Inside a camera housing, something must hold the camera to the front plate, so that both come out together for service.

Datum: the lens axis where it meets the front plate's rear face. The plate has M3 threads, 5 deep, at x ±19, 27 above the axis, and at x ±16, 21 below it. The camera's foot is flat, 48 wide and 27 below the axis, with M3 threads on its centreline 34 and 69 mm behind the plate; its body ends 92 behind. The lens barrel comes within 1 mm of the plate and is at most 38 across over its last 4 mm. The housing is 52 wide inside.

Camera and a later lens weigh up to 0.76 kg together, about 50 mm behind the plate. The robot jolts over sills; allow five times the weight. Dry. 300 a year.

An angle of 2 mm 5052 sheet, laser-cut and bent once with an inside radius of 2, joins the two flat faces directly. It is 48 wide, like the camera's foot, and leaves 2 mm to the housing on each side.

The shelf runs 92 back, under the whole camera, with two 3.4 holes for its screws. The upright has a 40 mm hole, which clears the barrel by 1 mm all round, and four 3.4 holes for the front plate. The lower two end 2.3 mm from the start of the bend, where 2 mm sheet should have 4, and bending would draw them out of round if they were cut to size before it. So those two are laser-cut at 2.5 and drilled to 3.4 after bending, from the front, where the shelf isn't in the drill's way. The model shows the finished holes; the flat pattern for the laser must have these two at 2.5.

The weight bends the upright at its lower screws with 0.76 × 9.81 × 0.05 = 0.37 N m. There 41 mm of width is left, a section modulus of 27 mm³, so the stress is 14 MPa, or about 70 MPa in a jolt. That is well under the sheet's yield strength.

The model, in OpenSCAD:

```openscad
// Camera sled. z runs forwards along the lens axis and y up; the front plate's rear face, the brief's datum, is at z = 49.

$fn = 96;
eps = 0.01;

CLEAR_3 = 3.4;  // ISO 273 medium

POD_FRONT = 51;
BEZEL_SPIGOT = 2;
SLED_T = 2;
SLED_HALF = 24;
SLED_SHELF = -27;
SLED_TOP = 34;
SLED_L = 92;
SLED_HOLE = 40;
SLED_SCREWS = [[-19, 27], [19, 27], [-16, -21], [16, -21]];
CAMERA_SCREW_Z = [-20, 15];

SLED_FRONT = POD_FRONT - BEZEL_SPIGOT;
SLED_BACK = SLED_FRONT - SLED_L;
BEND_R = SLED_T;  // inner radius

// Goes down from the origin, as a screw does.
module hole(d, depth) {
    translate([0, 0, -depth - eps])
        cylinder(d = d, h = depth + 2 * eps);
}

function arc(centre, r, from, to) =
    let (n = ceil(abs(to - from) * $fn / 360))
    [for (i = [0:n]) let (a = from + (to - from) * i / n) centre + r * [cos(a), sin(a)]];

// Section of bent sheet, with y across and z up.
module strip() {
    bend = [SLED_SHELF + BEND_R, SLED_FRONT - SLED_T - BEND_R];
    polygon(concat(
        [[SLED_TOP, SLED_FRONT]],
        arc(bend, BEND_R + SLED_T, 90, 180),
        [[SLED_SHELF - SLED_T, SLED_BACK], [SLED_SHELF, SLED_BACK]],
        arc(bend, BEND_R, 180, 90),
        [[SLED_TOP, SLED_FRONT - SLED_T]]
    ));
}

module sled() {
    difference() {
        rotate([90, 0, 90])
            linear_extrude(2 * SLED_HALF, center = true)
                strip();

        translate([0, 0, SLED_FRONT]) {
            hole(SLED_HOLE, SLED_T);
            for (p = SLED_SCREWS)  // the lower two are near the bend: laser-cut at 2.5, and drilled to this size after bending
                translate(p)
                    hole(CLEAR_3, SLED_T);
        }

        for (z = CAMERA_SCREW_Z)
            translate([0, SLED_SHELF - SLED_T, z])
                rotate([90, 0, 0])
                    hole(CLEAR_3, SLED_T);
    }
}

sled();
```
